Two of these, 120 mm apart inside, form the column that carries a lifting boom. 300 a year, outdoors.

In side view, x runs forward from the front axle and z up from the ground:
- Boom pin, 30 mm: (−935, 1288). Worst pull on each cheek: 27 kN up and 4.5 kN forward.
- Lift cylinder's foot pin, 30 mm: (−662, 215). Worst push on each: 27 kN down.
- Deck top z = 340, from x = −955 to −700; below it a cross wall's front face at x = −700.
- Floor top z = 260, ending at x = −610; an upright cross plate's rear face at x = −580, z = 260 to 400.
- Bulkhead face at x = −955.
- Steering arms come to rest against the column's rear at x = −884, z = 865 to 977.
- M8 screws at x = −860 and −790, z = 530 and 636; M6 at (−810, 772), (−792, 772), (−802.5, 905) and (−788.5, 933).

Both pins sit in one plate, so the cylinder's push and the boom's pull close through it instead of through the chassis. I cut it from 15 mm S355 by laser and drill and ream the pin holes in line after welding.

The shaft is 114 mm wide, from x = −884, where the steering arms stop, to −770. It is weakest at the two M8 holes at z = 636, where the bending is 4.5 × 0.652 + 27 × 0.108 = 5.85 kN m. The holes leave 27,300 mm³, so that is 214 MPa, and 233 MPa with the pull added, against a yield of 355.

At the foot the plate widens to weld along the deck, bulkhead, floor and cross plate. A 100 mm hollow in front eases the change of width. Metal of 48 mm radius surrounds the boom pin and 38 mm the foot pin, where the pin bears 27,000 / (30 × 15) = 60 MPa. Every tapped hole is in every plate, so one part serves both sides.

The model, in CadQuery:

```python
"""Column cheek, lying flat: x runs forward from the front axle, y is the height above the ground (z in the brief), and the thickness runs from z = 0 to 15."""

import math
import cadquery as cq

SIDE_TOP = 400
BULKHEAD_X = -955
FLOOR_Z = 240
FLOOR_T = 20
DECK_Z, DECK_T, STEP_X, CROSS_X = 325, 15, -700, -580
FLOOR_TOP, DECK_TOP = FLOOR_Z + FLOOR_T, DECK_Z + DECK_T
COLUMN_T = 15
COLUMN_REAR = -884
COLUMN_FRONT = -770
LOBE_FRONT = -610
HOSE_CLAMP_Z, HOSE_CLAMP_SCREWS = 772, (-810, -792)
PIVOT = (-935, 1288)
PIN_D = 30
LIFT_FOOT = (-662, 215)
PANEL_SCREWS = [(x, z) for z in (530, 636) for x in (-860, -790)]
PENDANT_AT = (-842, -155, 915)
PENDANT_LEAN = 26


def heading(a, b):
    return math.atan2(b.y - a.y, b.x - a.x)


def around(*circles):
    """A closed outline that runs anticlockwise round circles (x, y, radius): 0 is a corner, a negative radius a hollow."""
    spans = []
    for a, b in zip(circles, circles[1:] + circles[:1]):
        p, q = cq.Vector(*a[:2]), cq.Vector(*b[:2])
        angle = heading(p, q) - math.acos((a[2] - b[2]) / (q - p).Length)
        out = cq.Vector(math.cos(angle), math.sin(angle))
        spans.append((p + out * a[2], q + out * b[2]))
    outline = cq.Workplane("XY").moveTo(spans[0][0].x, spans[0][0].y)
    for a, b in zip(spans, spans[1:] + spans[:1]):
        outline = outline.lineTo(a[1].x, a[1].y)
        if (a[1] - b[0]).Length > 1e-6:
            outline = outline.tangentArcPoint((b[0].x, b[0].y), relative=False)
    return outline.close()


def plate(outline, thickness, *holes):
    """A flat plate on z = 0; holes are (diameter, centres)."""
    for diameter, centres in holes:
        outline = outline.pushPoints(centres).circle(diameter / 2)
    return outline.extrude(thickness)


PENDANT_PLACE = cq.Location(cq.Vector(*PENDANT_AT), cq.Vector(0, 1, 0), PENDANT_LEAN)
HOLSTER_TAB_HOLES = [(40, 8), (40, 40)]
HOLSTER_SCREWS = [(PENDANT_PLACE * cq.Location(cq.Vector(x, 0, z))).toTuple()[0] for x, z in HOLSTER_TAB_HOLES]

edge = around((BULKHEAD_X, DECK_TOP, 0), (STEP_X, DECK_TOP, 0), (*LIFT_FOOT, LIFT_FOOT[0] - STEP_X), (LOBE_FRONT, FLOOR_Z, 0), (LOBE_FRONT, FLOOR_TOP, 0),
              (CROSS_X, FLOOR_TOP, 0), (CROSS_X, SIDE_TOP, 0), (COLUMN_FRONT + 100, 530, -100), (COLUMN_FRONT - 420, 1010, 420), (*PIVOT, 48),
              (COLUMN_REAR - 330, 1000, -330), (COLUMN_REAR - 60, 560, -60), (BULKHEAD_X, 480, 0))
taps = [p[::2] for p in HOLSTER_SCREWS] + [(x, HOSE_CLAMP_Z) for x in HOSE_CLAMP_SCREWS]

result = plate(edge, COLUMN_T, (PIN_D, [PIVOT, LIFT_FOOT]), (8, PANEL_SCREWS), (6, taps))
```
